The waist of a loading arm is driven through a train of spur gears into a hollow reducer. This is the last gear of the train.

- It sits on the reducer's input sleeve: a pilot of 132 mm, and six M8 threads on a 152 circle.
- It meshes with an idler of module 3, 54 teeth, 20° pressure angle and 34 face width, at a centre distance of 219.
- Torque: up to 385 N m, reversing. Speed: up to 685 rpm.
- A 41:1 reduction follows it.
- It runs in grease in a closed chamber.
- 20 a year.

The centre distance fixes the teeth: 2 × 219 / 3 − 54 = 92. The gear is 282 across the tips and 30 wide, inside the idler's 34.

At the pitch radius of 138, 385 N m is 2.8 kN on the teeth. With a form factor of 0.44 that bends them with 2,800 / (30 × 3 × 0.44) = 70 MPa, which 42CrMo4 bears easily while reversing. The blank is turned from a ring, drilled and hobbed, which needs no special tooling.

Each tooth is 0.15 thinner than nominal, for running play. The 41:1 stage behind it shrinks that play by the same ratio.

Six M8 screws take 385 / (0.076 × 6) = 840 N each by friction, so no key is needed. I leave the disc solid at about 11 kg. In grease the steel needs no coating.

The model, in FreeCAD:

```python
"""Ring gear."""

import math

import FreeCAD as App
import Part
from FreeCAD import Vector

MODULE = 3
RING_TEETH = 92
GEAR_W = 30
BACKLASH = 0.15
EDGE = 0.5
SCREW_CLEARANCE = 9  # M8
SLEEVE_PILOT = 132


def polar(radius, angle):
    return radius * math.cos(math.radians(angle)), radius * math.sin(math.radians(angle))


def ring(circle, count, start=0.0):
    return [polar(circle / 2, start + 360 * k / count) for k in range(count)]


def gear_outline(module, teeth, backlash=BACKLASH):
    """Involute teeth of 20 degrees, with the root fillet that a hob leaves; the first stands on +X."""
    pitch_r, pressure, nose = module * teeth / 2, math.radians(20), 0.33 * module
    base_r, tip_r, sunk_by = pitch_r * math.cos(pressure), pitch_r + module, 1.25 * module - nose
    land = math.pi * module / 4 + backlash / 2 - sunk_by * math.tan(pressure) - nose / math.cos(pressure)

    def involute(r):
        a = math.acos(min(base_r / r, 1))
        return math.tan(a) - a

    def half(r):
        return math.degrees((math.pi * module / 2 - backlash) / (2 * pitch_r) + involute(pitch_r) - involute(r))

    def root(normal):
        across, out = polar(nose, 90 - normal)
        rolled_on = sunk_by * math.tan(math.radians(normal))
        x, y = rolled_on + across, pitch_r - sunk_by - out
        return math.hypot(x, y), 180 / teeth - math.degrees(math.atan2(x, y) - (rolled_on - land) / pitch_r)

    fillet_marks = [root(normal) for normal in (0, 50, 70)]
    flank_marks = [fillet_marks[-1], *((r, half(r)) for r in ((2 * fillet_marks[-1][0] + tip_r) / 3, tip_r))]

    def at(k, mark, way):
        return Vector(*polar(mark[0], 360 * k / teeth + way * mark[1]))

    def arc(k, marks, way):
        return Part.Arc(*(at(k, mark, way) for mark in marks)).toShape()

    edges = []
    for k in range(teeth):
        edges += [
            arc(k, fillet_marks, -1),
            arc(k, flank_marks, -1),
            Part.makeLine(at(k, flank_marks[-1], -1), at(k, flank_marks[-1], 1)),
            arc(k, flank_marks, 1),
            arc(k, fillet_marks, 1),
            Part.makeLine(at(k, fillet_marks[0], 1), at(k + 1, fillet_marks[0], -1)),
        ]
    return Part.Face(Part.Wire(edges))


# The blank's chamfers run on past the tooth tips, which the outline limits
bore_r, tip_r, past = SLEEVE_PILOT / 2, MODULE * (RING_TEETH + 2) / 2, 1
section = [
    (bore_r + EDGE, 0),
    (bore_r, EDGE),
    (bore_r, GEAR_W - EDGE),
    (bore_r + EDGE, GEAR_W),
    (tip_r - EDGE, GEAR_W),
    (tip_r + past, GEAR_W - EDGE - past),
    (tip_r + past, EDGE + past),
    (tip_r - EDGE, 0),
]
profile = Part.Face(Part.makePolygon([Vector(r, 0, z) for r, z in section + section[:1]]))
blank = profile.revolve(Vector(0, 0, 0), Vector(0, 0, 1), 360)
# Turned by half a tooth, so that the seam lies in a gap
blank.rotate(Vector(0, 0, 0), Vector(0, 0, 1), 180 / RING_TEETH)

gear = gear_outline(MODULE, RING_TEETH).extrude(Vector(0, 0, GEAR_W)).common(blank)

RING_GEAR_SCREWS = ring(152, 6)
holes = [Part.makeCylinder(SCREW_CLEARANCE / 2, GEAR_W + 2, Vector(x, y, -1)) for x, y in RING_GEAR_SCREWS]

result = gear.cut(holes)
Part.show(result)
```
